A welding robot carries its wire on a spool that turns on a level axle. The wire is live while welding, so the hub must insulate. 300 a year. Datum: face of the brake lining, distances outward along the axle.

- Axle: 24.9 mm diameter, aluminium, ending at 102 mm with a 32 mm washer.
- Brake: the hub rubs on a cork ring, 60 mm across. A spring (32 mm across, 21 mm long when fitted) pushes from the axle's washer through a 34 × 3 mm washer onto the hub, with about 100 N. It must stay in place when the spool comes off.
- Spool: 15.7 kg full, bore 50.5 to 53 mm, width 100 to 103 mm, with a 10 mm drive hole at radius 44.5.
- A hand nut, 16 mm thick with a 50 × 3 mm thread, holds the spool.
- The lid's inside lies at 140 mm.
- No lubrication.

Acetal insulates and runs dry on aluminium. The hub is turned and threaded from rod; at 300 a year a mould for such a thick part makes little sense.

A flange, 108 mm across and 6 mm thick, rubs on the cork and backs the spool. A 5.2 mm hole at radius 44.5 takes a screw whose head enters the drive hole, so the spool can't slip on the hub.

The body is 50 mm in diameter and enters the tightest spool with 0.5 mm of play. The thread starts 6 mm inside the face of a 100 mm spool and still gives the nut 14 mm on a 103 mm one. The last 7 mm taper to 41 mm to guide a heavy spool on.

The 25 mm bearing bore is 78 mm long. The spool's centre of mass, at 56 mm, lies over it, so the hub doesn't tip. Beyond it a 35 mm bore takes spring and washers, and the brake stays captive when the spool is changed.

The model, in CadQuery:

```python
"""Spool hub. The axle lies along z and points outward to +z; the face of the brake lining, the brief's datum, is at z = 15."""

import cadquery as cq

LEAD_IN = 0.5

CASE_WALL = 3
LID_TOP = 168
LID_DISH = (36, 10)
AXLE_D = 25
AXLE_COLLAR = (60, 10)
LID_SEAT, LID_POST = LID_TOP - LID_DISH[1] - CASE_WALL, (13, 35, 16)
BRAKE_WASHER, AXLE_WASHER = (AXLE_D + 0.5, 34, 3), (8.4, 32, 3)
AXLE_END = LID_SEAT - LID_POST[1] - AXLE_WASHER[2]
SPOOL, HUB_D = (300, 100, 52), 50  # EN ISO 544, S 300: bores of 50.5 to 53, to 103 wide, drive hole 10 at 44.5
BRAKE_LINING, HUB_FLANGE, BRAKE_SPRING = (60, 2), (108, 6), (32, 3, 21)  # the brake lies captive in the hub
BRAKE_FLOOR = AXLE_END - BRAKE_SPRING[2] - BRAKE_WASHER[2]
HUB_START = CASE_WALL + AXLE_COLLAR[1] + BRAKE_LINING[1]
DRIVE_PIN = (44.5, 5.2)  # a screw's head drives the spool
FLANGE_END = HUB_START + HUB_FLANGE[1]
SPOOL_END = FLANGE_END + SPOOL[1]
HUB_END = SPOOL_END + 24
HUB_THREAD = (SPOOL_END - 6, HUB_END - 7)

flange_r, hub_r, nose_r = HUB_FLANGE[0] / 2, HUB_D / 2, (HUB_D - 9) / 2
axle_r, brake_r = AXLE_D / 2, (BRAKE_WASHER[1] + 1) / 2

# (r, z): up the outside, then down the bore
profile = [
    (flange_r - LEAD_IN, HUB_START),
    (flange_r, HUB_START + LEAD_IN),
    (flange_r, FLANGE_END - LEAD_IN),
    (flange_r - LEAD_IN, FLANGE_END),
    (hub_r, FLANGE_END),
    (hub_r, HUB_THREAD[1] - LEAD_IN),
    (hub_r - LEAD_IN, HUB_THREAD[1]),
    (nose_r, HUB_END - 1),
    (nose_r, HUB_END - LEAD_IN),
    (nose_r - LEAD_IN, HUB_END),
    (brake_r + LEAD_IN, HUB_END),
    (brake_r, HUB_END - LEAD_IN),
    (brake_r, BRAKE_FLOOR),
    (axle_r + LEAD_IN, BRAKE_FLOOR),
    (axle_r, BRAKE_FLOOR - LEAD_IN),
    (axle_r, HUB_START + LEAD_IN),
    (axle_r + LEAD_IN, HUB_START),
]

hub = cq.Workplane("XZ").polyline(profile).close().revolve(360, (0, 0, 0), (0, 1, 0))

drive_hole = (
    cq.Workplane("XY", origin=(0, 0, HUB_START))
    .center(DRIVE_PIN[0], 0)
    .circle(DRIVE_PIN[1] / 2)
    .extrude(HUB_FLANGE[1])
)

result = hub.cut(drive_hole)
```
